A robot's cast base housing has a rough opening of about 207 mm in its roof, through which a reducer's fixed round neck of 200 mm diameter rises. Particles from inside must not drift out round that neck, so the gap needs a closer edge than the casting can give. Take the neck's axis and the roof's upper face as datum: eight M4 threads lie in the roof on a 228 mm circle, and a turning face of 250 mm diameter passes 8 mm above the roof. Nothing loads the part. It works in a cleanroom, and 40 are built each year.

A flat ring gives the closer edge, but does not seal by itself: it lies on the roof and narrows the opening to what a cut edge can hold. The bore is 204 mm, so 2 mm remain all round the neck, where the casting leaves about 3.5 mm. That alone only cuts the open area from about 22 to 13 cm², and particles would still drift through. Neck and ring both stand still, so a strip of soft closed-cell neoprene, 3 mm thick and 4 mm wide, closes the gap: it is glued round the bore before the reducer is lowered in, and the neck squeezes it to 2 mm. The screws let the ring shift by 0.25 mm, less than this 1 mm of squeeze, so the strip touches all round. I chose neoprene because grease from the reducer would swell EPDM. The neck is wetted with isopropanol first, so that it slides past the strip and doesn't peel it off.

Height is the tight limit. The ring is 4.76 mm thick and a low M4 button head adds 2.2 mm. That makes 6.96 mm of the 8 mm under the turning face and leaves 1 mm. A cap head, 4 mm high, would strike it.

The outside diameter is 250 mm, the same as the turning face above, and leaves 11 mm of metal outside the screw circle. Eight 4.5 mm holes hold it down evenly.

I cut it from 5052 aluminium sheet by laser, since it has no third dimension to machine, and powder coat it. The strip is bought by the metre, cut 641 mm long so that its ends butt, and glued in after coating; the program draws only the metal.

CAD program (CadQuery, mm):

```python
"""Neck ring."""

import cadquery as cq

CLEARANCE = {3: 3.4, 4: 4.5, 5: 5.5, 6: 6.6, 8: 9, 10: 11, 12: 13.5, 16: 17.5}
NECK_RING, NECK_RING_THICK = (204, 250), 4.76
SCREW_CIRCLE, SCREW_COUNT, SCREW_START = 228, 8, 22.5

result = (
    cq.Workplane("XY")
    .circle(NECK_RING[1] / 2)
    .circle(NECK_RING[0] / 2)  # a neoprene foam strip, 3 thick and 4 wide, is glued round this bore and seals on the neck
    .extrude(NECK_RING_THICK)
    .cut(
        cq.Workplane("XY")
        .polarArray(SCREW_CIRCLE / 2, SCREW_START, 360, SCREW_COUNT)
        .circle(CLEARANCE[4] / 2)
        .extrude(NECK_RING_THICK)
    )
)
```
